A sliding latch holds the battery in a prosthetic leg. Please design what guides it. Datum: the flat seat under the front frame, and the axis of the latch's stop pin; "up" is toward the knee.

The latch is 12 mm wide and 3.5 mm thick, its near face 1.5 mm below the seat. It reaches from beyond your lower end to 7 mm above the pin, and travels 3 mm up. A spring of 3.2 mm diameter pushes it down from a stop 16 mm above the pin. The pin is 2 × 6 mm, loose, and the frame may keep it in. Two 2.2 mm tapping screws come through the frame, 1.5 mm above the pin and 9.2 mm to each side. From 7 mm up, two ribs leave only 15 mm of width. The battery's window begins 6.7 mm below the pin. The latch's thumb grip stands out through the frame and, drawn up, comes to 4.8 mm below the pin. The battery pushes with 15 N; it is changed daily. 200 a year.

A latch that is used daily under 15 N wants a smooth, slightly slack channel, and the channel is closed on all four sides. Printed PA12 gives that in one piece, without a mould or a second half.

The channel is 12.5 × 3.8 mm, with 1.4 mm of wall toward the frame and 2 mm on the other side. It is long enough for the 3 mm of travel and 0.3 mm more, so the pin ends the stroke, not the plastic.

Behind it a narrower tunnel, 3.7 mm wide, guides the spring and ends in a 1.5 mm wall. This part is 14.3 mm wide and passes between the ribs. The body below is 23.6 mm wide, to hold the two screws in 1.7 mm holes.

The pin drops into a blind hole from the frame's side, 0.3 mm below the surface. Printed holes this small come out a tenth or two tight: one of 2.05 mm would end at 1.85 to 1.95 mm and keep the pin out. So this one is drawn 2.3 mm wide and 6.3 mm deep, which leaves 2.1 to 2.2 mm for the pin and needs no drill. The pin's play moves the ends of the stroke by 0.1 mm at most, within the channel's spare 0.3 mm. Once the guide is screwed on, the frame shuts it in.

The part in FreeCAD (millimetres):

```python
"""Latch guide. Screwed under the front frame, which keeps the latch's pin in.

The origin is on the knee axis; x points up, z to the front. The seat is at z = 45, the stop pin's axis at x = -33, y = -1.
"""

import FreeCAD as App
import Part
from FreeCAD import Vector

NOSE_RIBS_X = -26
LATCH_Y, LATCH_W, LATCH_Z, LATCH_X, LATCH_TRAVEL, LATCH_PIN_X, TUNNEL_END = -1, 12, (40, 43.5), (-43.8, -26), 3, -33, -17
LATCH_GUIDE_X = (-37.4, -15.5)
LATCH_GUIDE_HALF = 11.8
LATCH_GUIDE_Z = (37.8, 45)
LATCH_SCREW_AT = (-31.5, 9.2)
LATCH_PLAY = 0.1
LATCH_SPRING = (3.2, 0.35, 12.5)
LATCH_SCREWS = [(LATCH_SCREW_AT[0], LATCH_Y + way * LATCH_SCREW_AT[1]) for way in (-1, 1)]


def block(z, height, x, half, radius=0.0):
    """A box over a span in x, centred on the latch; a radius rounds its upright edges."""
    box = Part.makeBox(x[1] - x[0], 2 * half, height, Vector(x[0], LATCH_Y - half, z))
    if radius:
        box = box.makeFillet(radius, [e for e in box.Edges if e.BoundBox.ZLength > height / 2])
    return box


def latch_way(z, height, x, gap):
    return block(z, height, x, LATCH_W / 2 + gap)


(start, end), (bottom, top), channel = LATCH_GUIDE_X, LATCH_GUIDE_Z, LATCH_SPRING[0] / 2 + 0.25
floor, height = LATCH_Z[0] - 2 * LATCH_PLAY, LATCH_Z[1] - LATCH_Z[0] + 3 * LATCH_PLAY

guide = block(bottom, top - bottom, (start, NOSE_RIBS_X - 0.4), LATCH_GUIDE_HALF, 1)
guide = guide.fuse(latch_way(bottom, top - bottom, (start, end), 1.15)).removeSplitter()
guide = guide.cut(latch_way(floor, height, (start, LATCH_X[1] + LATCH_TRAVEL + 0.3), 0.25))
guide = guide.cut(block(floor, height, (start, TUNNEL_END), channel))  # seats the spring
guide = guide.cut(Part.makeCylinder(2.3 / 2, 6.3, Vector(LATCH_PIN_X, LATCH_Y, top - 6.3)))  # prints a tenth or two tighter, and the 2 x 6 pin still drops in
for x, y in LATCH_SCREWS:
    guide = guide.cut(Part.makeCylinder(1.7 / 2, top - bottom, Vector(x, y, bottom)))

result = guide.removeSplitter()
Part.show(result)
```
